The sample holder of a vacuum coater hangs from an arm, and the arm is clamped to an upright post at the chamber's edge. The user slides it up and down to set the distance to the sources. This brief is for the post. Heights count from the baseplate's top face.

- Foot: a blind socket, 8 mm in bore, from -14 to +11. An M5 set screw in its side presses at +7. A cover ring lies round the post from +11 to +14.
- Clamp: a block 20 mm high with an 8 mm bore, whose middle travels from +136 to +227.5. An M6 set screw presses on the post wherever the user stops.
- Load: arm, holder and sample act as 0.5 kg, 112 mm to one side.
- The chamber's lid begins at +256.
- The socket must not hold trapped air.
- High vacuum; 40 a year.

The block must slide freely and clamp anywhere, for years, on a surface that a screw keeps biting. A soft rod would soon carry burrs that jam in the bore. I therefore use 17-4PH, hardened, and grind it to 7.94 mm, which leaves 0.06 mm of play in both 8 mm bores.

It is 252 mm long, from -14 to +238. At its highest the block ends at +237.5, so the post still reaches right through its bore, and the lid is 18 mm away.

A flat, 0.67 mm deep, runs 29 mm up from the foot. The M5 screw lands on it, so the post can't turn. It ends at +15, 1 mm above the cover ring, and so lets the socket's air out.

The load bends the post with 0.5 x 9.81 x 112 = 550 N mm. At the flat that is 550/44 = 12 MPa. Over 216 mm it bends by 550 x 216/(196,000 x 195) = 0.003 rad, or 0.18°. Both ends are chamfered 0.8 mm to lead into the bores.

CAD program (build123d, mm):

```python
"""Post. z = 0 is its foot, 14 below the baseplate's top face. Its flat runs out above the washer, and so vents the socket."""

from build123d import *

PORT_HEAD_H = 12
ROD_D = 8
ROD_PLAY = 0.06
ROD_EDGE = 0.8
POST_TOP = 238
POST_WASHER = (20, 3)
ROD_FLAT = 3.3
POST_SOCKET = 26
POST_FLAT = POST_SOCKET + POST_WASHER[1]
CUT = Mode.SUBTRACT


def outline(*corners):
    """A polygon of (x, y) corners; (x, y, r) is rounded."""
    with BuildSketch() as sketch:
        Polygon(*[c[:2] for c in corners], align=None)
        for x, y, r in (c for c in corners if len(c) == 3):
            fillet(sketch.vertices().sort_by_distance((x, y, 0))[0], r)
    return sketch.sketch


def pad(sketch, z0, z1, on=Plane.XY, mode=Mode.ADD):
    extrude(on.offset(z0) * sketch, z1 - z0, dir=on.z_dir, mode=mode)


def block(x0, x1, y0, y1, z0, z1, mode=Mode.ADD):
    pad(outline((x0, y0), (x1, y0), (x1, y1), (x0, y1)), z0, z1, mode=mode)


def turned(*profile, on=Plane.XY, mode=Mode.ADD):
    """A profile of (radius, z), revolved."""
    revolve(on.location * (Plane.XZ * outline(*profile)), Axis(on.origin, on.z_dir), mode=mode)


def rod(d, z0, z1, edge=0.5):
    """A round bar with both ends chamfered."""
    turned((0, z0), (d / 2 - edge, z0), (d / 2, z0 + edge), (d / 2, z1 - edge), (d / 2 - edge, z1), (0, z1))


def flatted_rod(length, flat):
    """A ground rod with a flat toward -x at its foot, for a set screw."""
    rod(ROD_D - ROD_PLAY, 0, length, ROD_EDGE)
    block(-ROD_D, -ROD_FLAT, -ROD_D, ROD_D, 0, flat, CUT)


with BuildPart() as post:
    flatted_rod(POST_TOP - PORT_HEAD_H + POST_SOCKET, POST_FLAT)

result = post.part
```
